Upper plate of an indoor robot's base; 1,500 a year. Millimetres from its centre, y rearward, everything mirrored in x.

Below it:
- wheel guides (100, -154), (100, -78), pilots 6.97 x 2.2, which must not shift; an M5 screw from above holds each, and a wheel spring, 26 round, presses on the plate around it
- spacers (172, -24), (74, 179), same pilots and screws
- travel stops M4 (100, -116)
- castor bridges M5 (112 and 144, 82 and 198)
- M4: cable clips (72, -150), drip tray (68, 74 and 156), scanner plate (20, -133 and -45)

Above it:
- cover M4 (70, -195 and 198)
- body posts M5 (126, -167.3), (154, -184.7), (130.5, 107.7), (161.5, 154.3), with cables through (146, 131), 42 x 13, pointing at the scanner

Keep open: the scanner, 72 round, at (0, -89); wheels 54 wide at x 144.5, y -143 to -89; vents x ±73, y 90 to 140.

Loads: up to 200 N a wheel, 320 N a castor. The skirt leaves 390 x 440, corners 65.

Nearly everything here is a hole position, so a flat laser-cut plate does the job without bends or dies. I use 5052-H32, 2.66 mm thick: the 2.2 mm pilots stay inside it. The outline is 385 x 430 with 70 mm corners, clear of the skirt.

Only the four guides locate. Their holes are reamed to 7.0 in a jig; the spacers' are 7.4, so that they don't fight the guides. Cover, clips, drip tray and scanner plate screw into pressed-in M4 nuts, since each is fitted from one side. The other screws pass plain clearance holes.

The wheel openings are 62 wide, 4 mm clear on each side of the tyre. The scanner's hole is 74. One large middle opening clears the vents and leaves four ears for the drip tray's screws. Further windows between the load points save weight.

CAD program (build123d, mm):

```python
"""Chassis deck."""

import math
from build123d import *

def sin(degrees):
    return math.sin(math.radians(degrees))


def tan(degrees):
    return math.tan(math.radians(degrees))


SIDES = (1, -1)
PLATE = 2.66
CLEAR = {2.2: 2.6, 2.9: 3.4, 3: 3.4, 3.5: 4, 4: 4.5, 5: 5.5}  # clearance holes by screw size
CLINCH = {3: (4.2, 6.3, 1.5), 4: (5.4, 7.9, 2), 5: (6.4, 8.7, 2)}  # self-clinching nuts: hole, body, height
P_CLIP_REACH = 10
WHEEL_W = 54
TRACK = 289
AXLE_Y = -116
CARRIER_X = 100
GUIDE_PITCH = 76
PILOT_D = 7
PILOT_CLEAR = 7.4
LIMITS = [(s * CARRIER_X, AXLE_Y) for s in SIDES]
GUIDES = [(s * CARRIER_X, AXLE_Y + e * GUIDE_PITCH / 2) for s in SIDES for e in SIDES]
REAR_SPACER = (74, 179)  # the battery slides out between the rear two
SPACERS = [(s * x, y) for x, y in ((172, -24), REAR_SPACER) for s in SIDES]
MOTOR_CLIP = (62, -150)
CASTOR_X = 128
CASTOR_Y = 140
BRIDGE_HOLES = [(s * 16, e * 58) for s in SIDES for e in SIDES]
COVER_SCREWS = [(s * 70, y) for y in (-195, 198) for s in SIDES]
COVER_VENT_Y = 115
DRIP_X, DRIP_W, DRIP_WALL, DRIP_EAR = (-92, 84), 64, 2, (16, 18)  # under the vents; it drains to the right, past the pack
DRIP_SCREWS = [(s * 68, COVER_VENT_Y + e * (DRIP_W + DRIP_EAR[1]) / 2) for s in SIDES for e in SIDES]
LIDAR_Y = -89
LIDAR_FOOT = 72
LIDAR_BOLTS = [(s * 20, e * 44) for s in SIDES for e in SIDES]
FRONT_POST_AT = (140, -176)
FRONT_PORTS = 33
REAR_POST_AT = (146, 131)
REAR_PORTS = 56
DUCT_MOUTH = (42, 13)  # in the plates


def blade(centre, side):
    """A slot post stands edge-on to the lidar."""
    x, y = side * centre[0], centre[1]
    return Location((x, y, 0), (0, 0, math.degrees(math.atan2(y - LIDAR_Y, x))))


FRONT_POSTS, REAR_POSTS = ([blade(centre, s) for s in SIDES] for centre in (FRONT_POST_AT, REAR_POST_AT))
PORTS = [tuple((post * Pos(e * pitch / 2, 0)).position)[:2] for posts, pitch in ((FRONT_POSTS, FRONT_PORTS), (REAR_POSTS, REAR_PORTS)) for post in posts for e in SIDES]
BRIDGE_BOLTS = [(s * CASTOR_X + x, CASTOR_Y + y) for s in SIDES for x, y in BRIDGE_HOLES]


def corners(points):
    """A face through (x, y) or (x, y, radius)."""
    edges, ends = [], []
    for a, b, c in zip([points[-1], *points], points, [*points[1:], points[0]]):
        p, radius = Vector(*b[:2]), b[2] if len(b) > 2 else 0
        u, v = (Vector(*a[:2]) - p).normalized(), (Vector(*c[:2]) - p).normalized()
        half = u.get_angle(v) / 2
        ends.append((p + u * (radius / tan(half)), p + v * (radius / tan(half))))
        if radius:
            edges.append(Edge.make_three_point_arc(ends[-1][0], p + (u + v).normalized() * (radius / sin(half) - radius), ends[-1][1]))
    edges += [Edge.make_line(a[1], b[0]) for a, b in zip(ends, [*ends[1:], ends[0]]) if (a[1] - b[0]).length > 1e-6]
    outline = Face(Wire(edges))
    return outline if outline.normal_at().Z > 0 else -outline


def both_sides(half):
    return [*half, *((-p[0], *p[1:]) for p in half[::-1])]


def slot(length, width):
    """A face with round ends, along x."""
    return corners([(s * length / 2, e * width / 2, width / 2) for s, e in ((1, 1), (-1, 1), (-1, -1), (1, -1))])


def holes(*patterns):
    """Faces for lists of holes: (places, diameter), ..."""
    return [Face(Wire.make_circle(diameter / 2)).moved(Pos(*place)) for places, diameter in patterns for place in places]


def ducts():
    return [post * slot(*DUCT_MOUTH) for post in REAR_POSTS]


def windows(*rows):
    """Openings that save weight, each with its twin on the other side: x, y, width, length."""
    return [Pos(x, y) * corners([(s * width / 2, e * length / 2, min(width, length, 36) / 3) for s, e in ((1, 1), (-1, 1), (-1, -1), (1, -1))])
            for offset, y, width, length in rows for x in sorted({offset, -offset})]


CLIP_SCREWS = [(s * (MOTOR_CLIP[0] + P_CLIP_REACH), MOTOR_CLIP[1]) for s in SIDES]

ahead, behind = (COVER_VENT_Y + e * (DRIP_W / 2 - DRIP_WALL - 2) for e in (-1, 1))
beside = DRIP_X[1] - DRIP_WALL - 2  # the middle opening clears the vents, and leaves four ears for the drip tray
middle = [(60, -26, 12), (60, ahead, 3), (beside, ahead, 6), (beside, 102, 6), (118, 102, 12), (118, 164, 12), (beside, 164, 6), (beside, behind, 6), (60, behind, 3), (60, 194, 12)]
with BuildPart() as deck:
    with BuildSketch():
        RectangleRounded(385, 430, 70)
        add(holes((GUIDES, PILOT_D), (SPACERS, PILOT_CLEAR), (PORTS + BRIDGE_BOLTS, CLEAR[5]), (LIMITS, CLEAR[4]),
                  (COVER_SCREWS + CLIP_SCREWS + DRIP_SCREWS + [(x, LIDAR_Y + y) for x, y in LIDAR_BOLTS], CLINCH[4][0]), ([(0, LIDAR_Y)], LIDAR_FOOT + 2)), mode=Mode.SUBTRACT)
        add(ducts(), mode=Mode.SUBTRACT)
        with Locations([(s * TRACK / 2, AXLE_Y + 16) for s in SIDES]):
            RectangleRounded(WHEEL_W + 8, 98, 8, mode=Mode.SUBTRACT)
        add([corners(both_sides(middle)), *windows((122, 16, 76, 96), (0, -172, 104, 56), (64, -88, 34, 92))], mode=Mode.SUBTRACT)
    extrude(amount=PLATE)

result = deck.part
```
